Holds a 2 kg safety laser scanner at the end of a driverless vehicle.

- Datum: the scanner's rear face, on the centre line, at the height of the steel shelf below.
- Scanner: M5 threads at x = ±50 mm, 96 and 134 mm up. Its optics hang in front of the rear face down to 4 mm above the shelf, and nothing may stand there.
- Shelf: M4 threads at x = ±50 mm, 16 and 34 mm behind the face.
- Room: 56 mm behind the face, 146 mm across between two panels. At the front end the drive motor's tail swings in as it steers, and leaves only 30 mm behind the face from 48 to 136 mm above the shelf.
- The scan plane must be adjustable in both tilts, as the shelf is a bent sheet. At 3 m range it should be settable to about 20 mm.
- Knocks from sills and bumper contacts must not shift it.
- Needed: 240 a year.

With the optics filling the space in front, the foot has to turn backward. That makes a plain angle: 5 mm steel, laser cut, one bend, 142 mm wide, with a 41 mm foot and a 144 mm upright. It fits between the panels and ahead of whatever stands behind; the motor's tail passes 25 mm behind the upright. The foot's row of holes nearer the upright starts only 4 mm from the bend, where 5 mm steel wants about 10 mm, and bending would pull them out of round. So that row must be drilled and tapped from below after bending, not laser cut.

Levelling decides the foot. Four M4 screws pull it down through 4.5 mm holes. Beside each, 12 mm further out, a tapped M4 hole takes a set screw that pushes against the shelf. Pulling against pushing locks the setting, which springs or loose shims would not do under knocks.

The two rows are 18 mm apart. An eighth of a turn is 0.09 mm, which tips the plane by 0.28°, or 15 mm at 3 m.

The thickness serves the tapped holes, with seven turns of thread, more than strength: 2 kg some 60 mm ahead of the upright is only 1.2 N m.

The model, in build123d:

```python
"""Scanner bracket. x runs across, y forward and z up; the brief's datum lies at y = 700, z = 54."""

import math
from build123d import *

SHELF_Z = 54
SCANNER_Y = 700
SCANNER_Z = 138
SCANNER_SCREWS = [(x, z) for x in (-50, 50) for z in (150, 188)]
SCANNER_FEET, SCANNER_BRACKET_T = [(x, y) for x in (-50, 50) for y in (666, 684)], 5
LEVELLING_SCREWS = [(math.copysign(62, x), y) for x, y in SCANNER_FEET]  # each pushes beside a screw that pulls, to level the scan plane
CLEAR = {3: 3.4, 4: 4.5, 5: 5.5, 6: 6.6, 8: 9, 10: 11}  # ISO 273
TOP = (Align.CENTER, Align.CENTER, Align.MAX)


def holes(d, points=((0, 0),), on=Plane.XY, depth=None):
    """Holes square to a plane: right through, or so deep behind it."""
    with Locations(*[on.location * Pos(x, y) for x, y in points]):
        Cylinder(d / 2, depth or 2000, align=TOP if depth else Align.CENTER, mode=Mode.SUBTRACT)


def folded(points, t, r, on=Plane.XZ):
    """The section of a bent sheet. The points run along one face, the metal lies to their left, and r is the inside radius of each bend."""
    face = [Vector(*p) for p in points]
    ways = [(b - a).normalized() for a, b in zip(face, face[1:])]
    lefts = [Vector(-w.Y, w.X) for w in ways]
    back = [p + (a + b) * (t / (1 + a.dot(b))) for p, a, b in zip(face, lefts[:1] + lefts, lefts + lefts[-1:])]
    radii = r if isinstance(r, tuple) else (r,) * (len(face) - 2)
    with BuildSketch(on, mode=Mode.PRIVATE) as sketch:
        with BuildLine():
            Polyline(*face, *back[::-1], close=True)
        make_face()
        for k, radius in enumerate(radii, 1):
            outer, inner = (face[k], back[k]) if ways[k - 1].cross(ways[k]).Z > 0 else (back[k], face[k])
            fillet(sketch.vertices().sort_by_distance(inner)[0], radius)
            fillet(sketch.vertices().sort_by_distance(outer)[0], radius + t)
    return sketch.sketch


with BuildPart() as bracket:
    extrude(folded([(SCANNER_Y - 41, SHELF_Z), (SCANNER_Y, SHELF_Z), (SCANNER_Y, SCANNER_Z + 60)], SCANNER_BRACKET_T, SCANNER_BRACKET_T, Plane.YZ), 71, both=True)
    holes(CLEAR[4], SCANNER_FEET)
    holes(4, LEVELLING_SCREWS)
    holes(CLEAR[5], SCANNER_SCREWS, Plane.XZ)

result = bracket.part
```
